A belt's idler pulley turns between two upright steel cheeks at the tip of a machine arm, and this foot holds the cheeks to the arm. Each cheek is 15 mm thick and 70 mm wide, and their outer faces are 108 mm apart. Each has two M8 threads in its lower edge, 44 mm apart on its centre line and 18 mm deep. Below lies a flat plate, 70 mm wide, with two M10 threads 76 mm to either side of the middle, 32 mm from its edge on the belt's side. Arm posts leave 230 mm of room in length. The belt pulls square to the pulley's axis, 136 mm above the foot's top, with up to 4 kN: the drive's peak of 2 kN in each of its two strands. The stand must come off with its pulley as one unit. Yearly need: 40.

The stand is screwed together on the bench, so the cheeks are held from below and the foot from above. It is S235 flat bar, 190 × 70 × 15 mm, sawn, drilled, countersunk and painted.

The four M8 screws are countersunk into the underside, because that face lies flat on the arm's plate. The cones go about 4.5 mm deep and leave over 10 mm of steel. An M8 × 30 screw reaches 15 mm into the cheek.

The two 11 mm holes for the M10 screws stand 22 mm outside the cheeks, so washer and key have room. The foot runs 19 mm past them.

The belt tips the stand with 4000 N × 0.151 m = 604 N m about the underside. The foot bears on the plate's edge, 32 mm from the screws, so each M10 holds 9.4 kN, about a third of the preload of a tightened 8.8 screw.

The model, in FreeCAD:

```python
"""Idler foot."""

import FreeCAD as App
import Part
from FreeCAD import Vector

CLEAR = {4: 4.5, 5: 5.5, 6: 6.6, 8: 9, 10: 11, 12: 13.5, 16: 17.5}
SUNK_HEAD = 2.24


def grid(xs, ys):
    return [(x, y) for x in xs for y in ys]


def both(size):
    return (-size, size)


STAND_L = 190
STAND_W = 70
STAND_T = 15
STAND_SCREW_XS = both(76)
CHEEK_T = 15
CHEEK_OUT = 54
CHEEK_SCREW_YS = both(22)
CHEEK_SCREWS = grid(both(CHEEK_OUT - CHEEK_T / 2), CHEEK_SCREW_YS)


def drill(shape, points, d, depth):
    """Holes into a face. A hole of a thread's own diameter is tapped through."""
    for x, y in points:
        shape = shape.cut(Part.makeCylinder(d / 2, depth, Vector(x, y, 0)))
    return shape


def countersink(shape, points, d, depth):
    shape = drill(shape, points, CLEAR[d], depth)
    head = SUNK_HEAD * d / 2
    for x, y in points:
        # 90 degree countersink: as deep as its radius
        shape = shape.cut(Part.makeCone(head, 0, head, Vector(x, y, 0)))
    return shape


def stand_foot(hole, t, cheek_screws):
    foot = Part.makeBox(STAND_L, STAND_W, t, Vector(-STAND_L / 2, -STAND_W / 2, 0))
    foot = drill(foot, grid(STAND_SCREW_XS, [0]), hole, t)
    return countersink(foot, cheek_screws, 8, t)


def make_idler_foot():
    return stand_foot(CLEAR[10], STAND_T, CHEEK_SCREWS)


result = make_idler_foot()
Part.show(result)
```
